Please design the lid over the jack's valves. It keeps dirt and fingers out, and a mechanic takes it off to reach the filler and two adjusting screws.

It sits between two side plates whose inner faces are 190 mm apart. Each plate has two 6 mm holes for M5 screws put in from outside, 9 mm below its straight top edge, at 59 and 113 mm behind the arm shaft's axis. Nobody can get a spanner inside to hold a nut.

Measured back from the same axis, the filler is at 56 mm and the adjusting screws at 108 mm. The arm sweeps back to 32 mm, and a tie rod begins at 148 mm. The valves reach up to 51 mm below the plates' top edge. The lid carries no load, but it gets oil and salt water. We need 2,000 a year.

With no load to carry, thin sheet will do: 1.5 mm DC01, laser cut, bent to a channel and powder coated. The channel's top is level with the side plates' edges. It is 189 mm wide outside. A width of 190 mm leaves no play between the plates, and some 0.08 mm of powder on each leg makes such a lid about 0.16 mm too wide to go in. At 189 mm, some 0.4 mm stays free on each side after coating, and the screws draw the legs against the plates.

It is 88 mm long, from 42 to 130 mm behind the arm shaft. That covers filler and adjusting screws, and leaves 10 mm to the arm and 18 mm to the tie rod.

Each leg has two 6.4 mm holes for M5 clinch nuts. The nuts are pressed in beforehand, so the screws go in from outside with nothing to hold. The holes' centres are 9 mm below the top and the bend ends at 3 mm, so 2.8 mm of flat remains between bend and hole. The legs reach 21 mm down, which leaves 8.8 mm of metal under the holes and stays far above the valves.

CAD program (FreeCAD, mm):

```python
"""Cover. x = 0 is its middle, 86 mm behind the arm shaft's axis, and z = 0 is its top.

TOP and COVER_SCREW_Z are heights above the floor.
"""

import FreeCAD as App
import Part
from FreeCAD import Vector

BEND_R = 1.5  # inside
INNER = 95
GAP = 0.5  # to each side plate, before powder
TOP = 170
COVER_L = 88
COVER_T = 1.5
COVER_SCREW_Z = 161
COVER_SCREWS_X = (-27, 27)

depth = 18
height = COVER_T + BEND_R + depth


def bent_block(half_width, top, radius):
    """A block as long as the cover, with its two top edges along x rounded."""
    block = Part.makeBox(
        COVER_L, 2 * half_width, height, Vector(-COVER_L / 2, -half_width, top - height)
    )
    bends = [
        e for e in block.Edges
        if e.BoundBox.XLength > 1 and e.BoundBox.ZMin > top - 0.01
    ]
    return block.makeFillet(radius, bends)


inside = bent_block(INNER - GAP - COVER_T, -COVER_T, BEND_R)
screws = [
    Part.makeCylinder(
        6.4 / 2,  # for an M5 clinch nut
        2 * (INNER + 1),
        Vector(x, -(INNER + 1), COVER_SCREW_Z - TOP),
        Vector(0, 1, 0),
    )
    for x in COVER_SCREWS_X
]
cover = bent_block(INNER - GAP, 0, BEND_R + COVER_T).cut(inside)
corners = [
    e for e in cover.Edges
    if e.BoundBox.XLength < 1 and e.BoundBox.ZMax < -height + 0.01
]
cover = cover.makeFillet(3, corners)
for screw in screws:
    cover = cover.cut(screw)

result = cover
Part.show(result)
```
